We need 120,000 tubes a year to carry the rear rotor pods of a toy quadcopter. Each end presses 21 mm deep into a moulded socket whose ribs stand on 17.9 mm; the socket floors are 178 mm apart. Measured from either floor, 1.7 mm screws enter from above and below at 4.5 and 15 mm, and a key 2.9 mm wide and 3.2 mm long stands on one side, the same side at both ends. Four leads, none over 1.3 mm thick, run through. The rotor's axis is 42 mm beyond the outer end: it lifts 2.6 N in flight and pulls down 22 N in a hard landing. The craft flies in the open, and every gram costs flight time.

Stiffness per gram decides this part. An 18 x 0.4 mm tube in aluminium 6063-T6 weighs 60 g a metre, about the same as an ABS tube with a 1.2 mm wall, and is 11 times as stiff in bending. The outside is 18 mm, so the socket ribs grip with 0.1 mm of interference.

The weakest section is at the screw holes just inside the fuselage socket. In a landing the moment there is 22 N x 205 mm = 4.5 N m. Over a net section modulus of 83 mm³ that gives 54 MPa, which leaves room for the stress peaks at the holes.

The tube is sawn to 178 mm. Four 1.8 mm holes go through both walls, so the screws drop in freely and pin it while their threads hold in the sockets. A notch 3 mm wide and 3.5 mm deep in the same side of each end takes the keys and keeps the pod level with the fuselage.

CAD program (CadQuery, mm):

```python
"""Rear tube."""

import cadquery as cq

REAR_REACH = 222
SMALL_CLEAR = 1.8
TUBE_D = 18
TUBE_WALL = 0.4
SOCKET_DEPTH = 21
NOTCH_W = 3
NOTCH_L = 3.5
SOCKET_SCREWS = (6, 16.5)  # from the mouth
COLLAR_L = 23
POD_MOUTH = 63


def tube_length(reach):
    return reach - COLLAR_L - POD_MOUTH + 2 * SOCKET_DEPTH


def tube_holes(reach):
    return sorted(x for s in SOCKET_SCREWS for x in (SOCKET_DEPTH - s, tube_length(reach) - SOCKET_DEPTH + s))


reach = REAR_REACH

tube = (
    cq.Workplane("YZ")
    .circle(TUBE_D / 2)
    .circle(TUBE_D / 2 - TUBE_WALL)
    .extrude(tube_length(reach))
)

# the screws hold in the socket's pads, and pin the tube through these holes
holes = (
    cq.Workplane("XY")
    .pushPoints([(x, 0) for x in tube_holes(reach)])
    .circle(SMALL_CLEAR / 2)
    .extrude(TUBE_D, both=True)
)

notches = (
    cq.Workplane("XZ")
    .pushPoints([(0, 0), (tube_length(reach), 0)])
    .slot2D(2 * NOTCH_L, NOTCH_W)
    .extrude(-TUBE_D)
)

result = tube.cut(holes).cut(notches)
```
